Inside a robot's head, one part should clamp the head to the neck and hold a presence sensor behind the mouth. Datum: the neck's axis and the top of a rubber gasket, y rearwards.

The gasket is 60 mm across, with a 24 mm cable hole and four holes for M4 screws on a 50 mm circle, at 45 degrees to the front. The sensor is 30 wide, 18 high and 10 deep, with M3 threads 20 mm apart in its back. Its middle must sit 31 mm up and its back 36 mm ahead of the axis, looking forward through a window about 84 mm ahead. The head weighs about 1 kg. Everything enters from above through a hole of 120 x 116 mm. 300 a year.

Clamping wants a stiff disc and the sensor wants an upright face, and one bent sheet gives both. It is 2 mm S235, laser-cut, bent once and painted black.

The disc is 60 mm across like the gasket, so it presses evenly on all of it. It has the same 24 mm cable hole and four 4.5 mm screw holes. In front a tongue 30 mm wide, the sensor's own width, runs out and turns up with a 2 mm inside radius. Its front face stands 36 mm ahead of the axis.

The tongue rises to 40 mm, level with the sensor's top edge. Two 3.4 mm holes 20 mm apart, at 31 mm height, take M3 screws from behind. The part is 66 mm long overall, and 76 mm with the sensor, so it passes the hole in the head with the sensor already fitted.

The part in OpenSCAD (millimetres):

```openscad
// Head frame. The origin lies on the neck's axis, 93 above the top of the gasket; z points up, y rearwards.

$fn = 96;
EPS = 0.1;

WALL = 3;
CHIN_Z = 1349;
HEAD_Z = 1447;
MOUTH_Z = -62;
SIDES = [1, -1];  // the robot's left, then its right

CLEAR_3 = 3.4;  // ISO 273 clearance holes
CLEAR_4 = 4.5;
NECK_SCREWS = [for (a = [45 : 90 : 315]) 25 * [cos(a), sin(a)]];
NECK_WAY_D = 24;
SHEET = 2;
PAD_T = 2;
HEAD_FOOT_D = 60;
HEAD_FOOT_Z = CHIN_Z - HEAD_Z + WALL + PAD_T;
SENSOR_Y = -36;
SENSOR = [30, 18, 10];
SENSOR_SCREWS = [for (side = SIDES) side * 10];
FRAME_TOP = MOUTH_Z + 9;

// Points of an arc about a centre, from one angle to another.
function arc(centre, r, from, to, steps = $fn / 4) =
    [for (k = [0 : steps]) let (a = from + (to - from) * k / steps) centre + r * [cos(a), sin(a)]];

// The section (y, z) of the bent sheet, with an inside radius of one thickness.
module bent() {
    centre = [SENSOR_Y + 2 * SHEET, HEAD_FOOT_Z + 2 * SHEET];
    back = HEAD_FOOT_D / 2 + EPS;
    polygon(concat(
        [[SENSOR_Y, FRAME_TOP]],
        arc(centre, 2 * SHEET, 180, 270),
        [[back, HEAD_FOOT_Z], [back, HEAD_FOOT_Z + SHEET]],
        arc(centre, SHEET, 270, 180),
        [[SENSOR_Y + SHEET, FRAME_TOP]]
    ));
}

// The frame seen from above: a round foot with a tongue to the sensor.
module outline() {
    difference() {
        union() {
            circle(d = HEAD_FOOT_D);
            translate([-SENSOR[0] / 2, SENSOR_Y - EPS])
                square([SENSOR[0], -SENSOR_Y + EPS]);
        }
        circle(d = NECK_WAY_D);
        for (spot = NECK_SCREWS)
            translate(spot) circle(d = CLEAR_4);
    }
}

module frame() {
    difference() {
        intersection() {
            rotate([90, 0, 90])
                linear_extrude(2 * HEAD_FOOT_D, center = true) bent();
            translate([0, 0, HEAD_FOOT_Z - EPS])
                linear_extrude(-HEAD_FOOT_Z + EPS) outline();
        }
        for (x = SENSOR_SCREWS)
            translate([x, SENSOR_Y - EPS, MOUTH_Z])
                rotate([-90, 0, 0])
                    cylinder(d = CLEAR_3, h = SHEET + 2 * EPS);
    }
}

frame();
```
